Close the lower part of the lead end of a sand-filled resistor, after filling. Measured from the centre of the opening:

- The case opening is 53 wide and 11 high, with R0.5 corners.
- Two leads, 2.4 mm across, come out at x = ±10.5, z = +1.5. They are already in place, and a second plate closes the opening above their centre line.
- Inside, the part rests on the ends of the insulating liners.
- Outside, a stiff silicone paste is cast on it, so gaps must be small.
- If a lead is pulled, a tip of the element, 4.5 x 1.9 mm, presses outwards on it with up to 80 N. The cured silicone backs it.

It sits near live metal at over 200 °C. 20,000 a year.

The leads are in place before the box is closed, so the joint between the two plates runs through their centres, at z = 1.5. This plate comes up from below and needs no threading.

It is mica, 1 mm thick, which insulates and stands the heat. A pull puts 80 / (4.5 x 1.9) = 9 MPa under the tip, and the silicone behind supports the plate.

The blank is 52.5 wide and 6.75 high. That leaves 0.25 mm to the case at the sides and below, which the stiff paste won't run through. Two half-round notches of R1.2 in the upper edge fit the leads. The lower corners have R0.5, like the opening. A steel-rule die cuts it in one stroke.

The part in build123d (millimetres):

```python
"""Lower lead plate, drawn flat: the origin is the centre of the opening, Y is the brief's z, and +Z points out of the case."""

from build123d import *

HEIGHT = 15
WALL = 2  # of the case, above and below the opening
CAVITY_W, CAVITY_H = 53, HEIGHT - 2 * WALL
CORNER_R = 0.5
PLATE_T = 1
PLAY = 0.25  # of the plate in the case opening, a side
PLATE_W, PLATE_H = CAVITY_W - 2 * PLAY, CAVITY_H - 2 * PLAY
LEAD_D = 2.4
LEAD_X = 10.5
LEAD_Z = 1.5


def lead_holes():
    with BuildSketch() as holes:
        with Locations((-LEAD_X, LEAD_Z), (LEAD_X, LEAD_Z)):
            Circle(LEAD_D / 2)
    return holes.sketch


keep = Align.MAX

with BuildPart() as plate:
    with BuildSketch():
        RectangleRounded(PLATE_W, PLATE_H, CORNER_R)
        add(lead_holes(), mode=Mode.SUBTRACT)
        with Locations((0, LEAD_Z)):
            Rectangle(CAVITY_W, CAVITY_H, align=(Align.CENTER, keep), mode=Mode.INTERSECT)
    extrude(amount=PLATE_T)

result = plate.part
```
